The last link of a welding robot's arm swings on its bending axis and carries the rotating tool flange. Datum: the wrist's centre; x along the tool, y along the bending axis.

- Flange bearing: 100 × 13 mm, front face at x = 58, to be clamped by a ring with eight M3 on a 107 mm circle from 22.5°.
- Face gear behind it: 83 mm across, its teeth reaching back to x = 23.75.
- Rear seal: 63 × 5 mm, x = 17 to 22, round a 55 mm tube.
- Drive hub: seats at y = −52 with a 56 mm spigot, 4 mm long, and an 84 mm flange. M4 screws on a 74 mm circle, every 45° except toward the tool.
- A 52.5 mm pinion enters through the hub's opening to y = −35.5.
- Grease inlet and outlet, M8 × 1 taper plugs.
- Zero of the bending axis: the forearm's bearing ring beside the hub has a notch in its rim, straight behind the axis, in its face at y = −60. One in this part lines up with it.
- Peaks: 70 N m bending, 130 N m tilting. Weight loads the bending drive.

Two bores at right angles meet here: the flange's along x and the hub's along y. I cast a round body, 116 mm across, with a 100 mm wide cheek on one side for the hub. A356 keeps it light. The inside widens toward the tool, so one core draws out that way.

The bearing seat leaves an 8 mm wall, just enough for the M3 threads. It is 12.9 mm deep, so the bearing stands 0.1 mm proud and is clamped. An 86 mm pot behind it clears the gear.

The 56 mm bore for the hub also lets the 52.5 mm pinion in. Only seven M4 threads surround it, since an eighth toward the tool would break into the pot. At 6 kN each they hold 7 × 6 × 0.15 × 37 = 233 N m.

Both grease ports sit in bosses on the rear face.

The model, in FreeCAD:

```python
"""Wrist head."""

import math

import FreeCAD as App
import Part
from FreeCAD import Vector

NIP = 0.1  # the outer ring of the crossed roller bearing stands proud of its seat, so that it is clamped
MARK_D, MARK_LONG = 3, 4  # two notches at each axis line up at its zero
PORT_D, PORT_PLUG = 8, 8  # for a flush taper plug, DIN 906
PITCH = {2.5: 0.45, 3: 0.5, 4: 0.7, 5: 0.8, 6: 1, 8: 1.25, 10: 1.5, 12: 1.75, 16: 2}
TAP_DRILL = {3: 2.5, 4: 3.3, 5: 4.2, 6: 5, 8: 6.8, 10: 8.5, 12: 10.2, 16: 14}


def side(y, x=0, z=0):
    """A plane that looks to the robot's right (-y); it is drawn on in x and z."""
    return App.Placement(Vector(x, y, z), App.Rotation(Vector(1, 0, 0), 90))


def front(x, y=0, z=0):
    """A plane that looks forward; it is drawn on in y and z."""
    return App.Placement(Vector(x, y, z), App.Rotation(Vector(1, 1, 1), 120))


def back_of(at):
    return at * App.Placement(Vector(0, 0, 0), App.Rotation(Vector(1, 0, 0), 180))


def polar(radius, angle):
    return radius * math.cos(math.radians(angle)), radius * math.sin(math.radians(angle))


def spots(at, *points):
    return [at * App.Placement(Vector(x, y, 0), App.Rotation()) for x, y in points]


def circle_of(at, diameter, count, start=0):
    return spots(at, *(polar(diameter / 2, start + k * 360 / count) for k in range(count)))


HEAD_R, HEAD_FACE, HEAD_REAR, CHEEK_R, CHEEK_Y = 58, 58, 14, 50, (-55, -28)
HEAD_PARTING = HEAD_FACE - 6
HUB_SEAT, HUB_FLANGE, HUB_PILOT, HUB_CIRCLE = -52, 84, 56, 74
HUB_HOLES = spots(side(HUB_SEAT), *(polar(HUB_CIRCLE / 2, 45 * k) for k in range(1, 8)))
J6_BEARING = (70, 100, 13)
J6_REAR_SEAL = (55, 63, 5)
J6_RING_CIRCLE, J6_RING_SCREW, J6_RING_SCREWS, J6_RING_START = 107, 3, 8, 22.5
PINION_Y = (-42, -35.5)
GEAR_POT = (86, 22)


def broken(profile):
    """A turned section (diameter, height, chamfer), as points in x and z with its chamfers cut."""
    points, out = [Vector(d / 2, 0, z) for d, z, *_ in profile], []
    for k, (corner, (_, _, *cut)) in enumerate(zip(points, profile)):
        near = (points[k - 1], points[(k + 1) % len(points)])
        out += [corner + (other - corner).normalize() * cut[0] for other in near] if cut else [corner]
    return out


def turn(profile, at):
    """Revolves a section of (diameter, height, chamfer) about the plane's normal."""
    points = broken(profile)
    face = Part.Face(Part.makePolygon(points + points[:1]))
    solid = face.revolve(Vector(0, 0, 0), Vector(0, 0, 1), 360)
    if solid.Volume < 0:
        solid.reverse()
    return solid.transformed(at.toMatrix())


def cone(at, *steps):
    """A solid of revolution through (diameter, height)."""
    return turn([(0, steps[0][1]), *(step for step in steps if step[0]), (0, steps[-1][1])], at)


def pierce(shape, places, *steps):
    """A stepped hole (diameter, depth) under each place."""
    return shape.cut([cone(place, *((d, -depth) for d, depth in steps)) for place in places])


def point_of(diameter):
    return diameter / 2 * math.tan(math.radians(20))


def drill(shape, places, diameter, depth, above=0):
    return pierce(shape, places, (diameter, -above), (diameter, depth))


def tap(shape, places, screw, depth, above=0):
    """A blind thread, its core hole drilled on past it."""
    core, floor = TAP_DRILL[screw], depth + 2 * PITCH[screw]
    return pierce(shape, places, (screw, -above), (screw, depth), (core, depth), (core, floor), (0, floor + point_of(core)))


def zero_marks(shape, places):
    return drill(shape, places, MARK_D, MARK_LONG, above=2)


def head_shape():
    parting, (outer, inner) = HEAD_PARTING, CHEEK_Y
    y = inner + 5
    top, bottom = Vector(0, y, CHEEK_R), Vector(0, y, -CHEEK_R)
    arc = Part.Arc(top, Vector(-CHEEK_R, y, 0), bottom).toShape()
    sides = Part.makePolygon([bottom, Vector(parting, y, -CHEEK_R - 1.5), Vector(parting, y, CHEEK_R + 1.5), top])
    cheek = Part.Face(Part.Wire([arc] + sides.Edges)).extrude(Vector(0, -(inner - outer + 10), 0))
    draft = Part.Face(Part.makePolygon([
        Vector(-CHEEK_R - 1, outer, -60),
        Vector(parting, outer - 2, -60),
        Vector(parting, inner + 2, -60),
        Vector(-CHEEK_R - 1, inner, -60),
        Vector(-CHEEK_R - 1, outer, -60),
    ])).extrude(Vector(0, 0, 120))
    cheek = cheek.common(draft)

    head = cone(front(0), (76, HEAD_REAR), (94, HEAD_REAR + 6), (2 * HEAD_R - 1, 42), (2 * HEAD_R, parting), (2 * HEAD_R - 0.5, HEAD_FACE + 2))
    head = head.fuse(cheek).removeSplitter()
    for port in HEAD_PORTS:
        head = head.fuse(cone(port, (2 * PORT_D + 1, -PORT_PLUG), (2 * PORT_D, 0)))
    return head.removeSplitter()


HEAD_PORTS = circle_of(back_of(front(HEAD_REAR)), 77, 2, 90)  # J6's grease inlet and outlet, each in a boss
HEAD_MARK = spots(side(CHEEK_Y[0]), polar(CHEEK_R, 180))

head = head_shape()
_, od, width = J6_BEARING
pot, floor = GEAR_POT
head = head.cut(cone(
    front(0),
    (J6_REAR_SEAL[0] + 2, HEAD_REAR - 1),
    (J6_REAR_SEAL[0] + 2, floor - J6_REAR_SEAL[2]),
    (J6_REAR_SEAL[1], floor - J6_REAR_SEAL[2]),
    (J6_REAR_SEAL[1], floor, 0.5),
    (pot, floor),
    (pot, HEAD_FACE - width),
    (od, HEAD_FACE - width),
    (od, HEAD_FACE - NIP - 0.5),
    (od + 1, HEAD_FACE - NIP),
    (130, HEAD_FACE - NIP),
    (130, HEAD_FACE + 5),
))
head = tap(head, circle_of(front(HEAD_FACE), J6_RING_CIRCLE, J6_RING_SCREWS, J6_RING_START), J6_RING_SCREW, 8)
head = head.cut(cone(side(0), (HUB_PILOT, -PINION_Y[1] - 2), (HUB_PILOT, -HUB_SEAT, 0.5), (HUB_FLANGE + 2, -HUB_SEAT), (HUB_FLANGE + 2, 62)))
head = tap(head, HUB_HOLES, 4, 10)
head = drill(head, HEAD_PORTS, PORT_D, floor - HEAD_REAR)
head = zero_marks(head, HEAD_MARK)
head = head.cut(Part.makeBox(12, 6.5, 40, Vector(HEAD_PARTING - 2, HEAD_R - 1.5, -20)))  # where the gate was

result = head.removeSplitter()
Part.show(result)
```
